- Outer half of a telescoping BT30 tapping holder; guides and turns a sliding spindle. 3,000 a year.
- Datum: gauge line, minus towards the tap.
- Machine: MAS 403 BT30 taper, flange, V-groove and drive slots (floors 16.3 from the axis); M12 stud, 12.5 pilot.
- Spindle: stem 33.96, tail 27.94; the stem's end reaches −63 at full push.
- Drive: 100 N m both ways through twelve 4.762 balls, four rows on 14 radius, centres between −61.5 and −29.
- Stop washer, 27 across, lands at −10 with 2,000 N.
- Spring, 19 outside, seats at +9; so does an M6 post with an 8 mm shoulder.
- Sleeve: bore 40.1, from −51 to −83.5, recessed inside from −53.5 to −75.5; held by a 1.5 wire ring on 40.
- Wiper: O-ring 33.5 × 1.5 on the stem.
- Coolant outside; grease inside, and air must escape.

The balls set the material: 100 N m / (12 × 0.014 m × cos 45°) = 840 N on each small contact needs a hard skin over a tough core. So the body is 20MnCr5, turned from bar, carburised and ground.

The stem gets a 34 mm bore down to −62.5 and the tail a 28 mm bore down to −10, whose floor is also the washer's stop. The tail bore is blind, so the four races are drilled as 5 mm holes, 36 mm deep from the step, and the bore then opens them. Their centres lie at 13.92 mm radius, which puts the ball's contact at 45 degrees. Outside them 3.6 mm of wall remains under the sleeve.

Each bore ends in a 2 mm wide run-out for the grinding wheel. Behind the drive slots that leaves only 2 mm of steel. A 20 mm pocket takes the spring. Two 2.5 mm vents at −64.5 open into the sleeve's recess, and a 36.8 mm groove holds the wiper.

The part in CadQuery (millimetres):

```python
"""Body."""

from math import cos, radians, tan
import cadquery as cq

EDGE, ROOT_R = 0.3, 0.5  # broken edges, inside corners
GAUGE_D, TAPER_L, TAPER = 31.75, 48.4, 7 / 24
TIP_D = GAUGE_D - TAPER * TAPER_L
FLANGE_D, FLANGE_TOP, FLANGE_END = 46, -2, -22
VEE_Z, VEE_ROOT_D, VEE_W, VEE_FLANK = -13.6, 38, 8, 30  # for the tool changer
KEY_W, KEY_FLOOR, KEY_END, KEY_CHAMFER, KEY_FLARE = 16.1, 16.3, -19, 1, 0.6  # drive slots
KEY_ARC_Z = KEY_END + KEY_W / 2
KEY_RIM = (FLANGE_D**2 - KEY_W**2) ** 0.5 / 2  # where a slot's flanks meet the flange's rim
PILOT_D, PILOT_MOUTH_D = 12.5, 14.5  # seat of the pull stud
PILOT_L = 7
STUD_M = 12
STUD_TAP_L = 24
STUD_CORE_D = 10.2
STUD_HOLE_L = 29.5
BARREL_END, WAIST_D, WAIST_W, WAIST_FLANK = -51, 45.1, 3.5, 40
SEAT_D, BODY_END, MOUTH_D, MOUTH_L = 40, -92.5, 37, 2.5  # carries the sleeve
UNDERCUT, UNDERCUT_W = 0.3, 2  # run-out of the grinding wheel
BORE_D, BORE_STEP, TAIL_BORE, BORE_FLOOR = 34, -62.5, 28, -10  # guide the spindle's stem and tail
SLIDE_PLAY = 0.04
POCKET_D, POCKET_FLOOR = 20, 9  # takes the compression spring
WIPER_Z = -89.5
WIPER_GROOVE_D = 36.8
WIPER_GROOVE_W = 2
VENT_D, VENT_Z = 2.5, BORE_STEP - UNDERCUT_W  # for air, and for a grease gun's nozzle
ROWS = 4
BALL_D = 4.762
RACE_D, RACE_L, CONTACT_ANGLE = 5, 36, 45  # races in the body; the spindle's tracks have the same radius
RACE_OFFSET = (RACE_D - BALL_D) / 2 * cos(radians(CONTACT_ANGLE))
RACE_R = TAIL_BORE / 2 - RACE_OFFSET
SLEEVE_L = 32.5
WIRE_D, WIRE_GROOVE_R = 1.5, 0.8  # lighter than DIN 7993; its free bore is 38
WIRE_Z = BARREL_END - SLEEVE_L - WIRE_D / 2
POST_M = 6


def corners(*points):
    """A selector of the sketch vertices at the given points."""
    selectors = [cq.NearestToPointSelector((x, y, 0)) for x, y in points]
    selector = selectors[0]
    for other in selectors[1:]:
        selector = selector + other
    return selector


def drilled_hole(d, length):
    """A blind hole, upward from z = 0, that ends in the point of a 140 degree drill."""
    return (
        cq.Workplane("XZ")
        .polyline([(0, 0), (d / 2, 0), (d / 2, length), (0, length + d / 2 * tan(radians(20)))])
        .close()
        .revolve(360, (0, 0), (0, 1))
    )


def round_groove(d, width, z):
    """The room of a groove in a bore, upward from z, with rounded corners."""
    return (
        cq.Workplane("XY", origin=(0, 0, z))
        .circle(d / 2)
        .extrude(width)
        .faces("|Z")
        .edges()
        .fillet(ROOT_R)
    )


def drive_slot():
    """The room of one drive slot, facing -y."""
    half, top = KEY_W / 2, FLANGE_TOP + 1
    flare_z = FLANGE_TOP - KEY_FLARE
    flare = half + top - flare_z
    slot = (
        cq.Workplane("XZ", origin=(0, -KEY_FLOOR, 0))
        .moveTo(-half, KEY_ARC_Z)
        .threePointArc((0, KEY_END), (half, KEY_ARC_Z))
        .lineTo(half, flare_z)
        .lineTo(flare, top)
        .lineTo(-flare, top)
        .lineTo(-half, flare_z)
        .close()
        .extrude(FLANGE_D / 2 - KEY_FLOOR + 1)
        .faces(">Y")
        .edges()
        .fillet(ROOT_R)
    )
    # chamfers along the flanks and round the end
    wide = half + 2 * KEY_CHAMFER
    flanks = (
        cq.Workplane("XY")
        .polyline([
            (-wide, -KEY_RIM - KEY_CHAMFER),
            (wide, -KEY_RIM - KEY_CHAMFER),
            (half, KEY_CHAMFER - KEY_RIM),
            (-half, KEY_CHAMFER - KEY_RIM),
        ])
        .close()
        .extrude(KEY_ARC_Z)
    )
    end = cq.Solid.makeCone(
        half,
        wide,
        2 * KEY_CHAMFER,
        cq.Vector(0, KEY_CHAMFER - FLANGE_D / 2, KEY_ARC_Z),
        cq.Vector(0, -1, 0),
    )
    return slot.union(flanks).union(cq.Workplane(obj=end))


slot, stud_hole, race = drive_slot(), drilled_hole(STUD_CORE_D, STUD_HOLE_L), drilled_hole(RACE_D, RACE_L)
rim, seat, neck = FLANGE_D / 2, (SEAT_D - SLIDE_PLAY) / 2, GAUGE_D / 2 - UNDERCUT
waist_z = FLANGE_END - WAIST_W / 2
waist_root = WAIST_W / 2 - (rim - WAIST_D / 2) / tan(radians(WAIST_FLANK))
vee_root = VEE_W / 2 - (rim - VEE_ROOT_D / 2) * tan(radians(VEE_FLANK))

outline = [
    (0, TAPER_L),
    (0, POCKET_FLOOR),
    (POCKET_D / 2, POCKET_FLOOR),
    (POCKET_D / 2, BORE_FLOOR),
    (TAIL_BORE / 2 - ROOT_R, BORE_FLOOR),
    (TAIL_BORE / 2, BORE_FLOOR - ROOT_R),
    (TAIL_BORE / 2, BORE_STEP),
    (BORE_D / 2 - ROOT_R, BORE_STEP),
    (BORE_D / 2, BORE_STEP - ROOT_R),
    (BORE_D / 2, BODY_END),
    (MOUTH_D / 2, BODY_END),
    (seat, BODY_END + MOUTH_L),
    (seat, BARREL_END),
    (rim, BARREL_END),
    (rim, waist_z - WAIST_W / 2),
    (WAIST_D / 2, waist_z - waist_root),
    (WAIST_D / 2, waist_z + waist_root),
    (rim, waist_z + WAIST_W / 2),
    (rim, VEE_Z - VEE_W / 2),
    (VEE_ROOT_D / 2, VEE_Z - vee_root),
    (VEE_ROOT_D / 2, VEE_Z + vee_root),
    (rim, VEE_Z + VEE_W / 2),
    (rim, FLANGE_TOP),
    (neck, FLANGE_TOP),
    (neck, -2 * UNDERCUT),
    (GAUGE_D / 2, 0),
    (TIP_D / 2, TAPER_L),
]
section = (
    cq.Sketch()
    .polygon(outline + outline[:1])
    .vertices(corners((TIP_D / 2, TAPER_L), (rim, FLANGE_TOP), (rim, BARREL_END), (BORE_D / 2, BODY_END),
                      (TAIL_BORE / 2, BORE_STEP)))
    .chamfer(EDGE)
    .reset()
    .vertices(corners((neck, FLANGE_TOP), (seat, BARREL_END), (POCKET_D / 2, POCKET_FLOOR)))
    .fillet(ROOT_R)
    .reset()
)
body = cq.Workplane("XZ").placeSketch(section).revolve(360, (0, 0), (0, 1))

wire_groove = (
    cq.Workplane("XZ")
    .moveTo(SEAT_D / 2, WIRE_Z)
    .circle(WIRE_GROOVE_R)
    .revolve(360, (0, 0), (0, 1))
)
body = body.cut(wire_groove)
body = body.cut(round_groove(WIPER_GROOVE_D, WIPER_GROOVE_W, WIPER_Z - WIPER_GROOVE_W / 2))
for bore, floor in ((BORE_D, BORE_STEP), (TAIL_BORE, BORE_FLOOR)):
    body = body.cut(round_groove(bore + 2 * UNDERCUT, UNDERCUT_W, floor - UNDERCUT_W))

body = (
    body.faces(">Z").workplane().cskHole(PILOT_D, PILOT_MOUTH_D, 60, PILOT_L)
    .faces(">Z").workplane().hole(STUD_M, STUD_TAP_L)
    .cut(stud_hole.rotate((0, 0, 0), (1, 0, 0), 180).translate((0, 0, TAPER_L)))
    .faces(">Z").workplane().hole(POST_M)
)

body = body.cut(slot).cut(slot.rotate((0, 0, 0), (0, 0, 1), 180))

races = (
    cq.Workplane("XY", origin=(0, 0, BORE_STEP))
    .polarArray(RACE_R, 0, 360, ROWS)
    .eachpoint(race.val(), True)
)
body = body.cut(races)

vent = cq.Workplane("XZ", origin=(0, 0, VENT_Z)).circle(VENT_D / 2).extrude(FLANGE_D, both=True)
body = body.cut(vent)

result = body
```
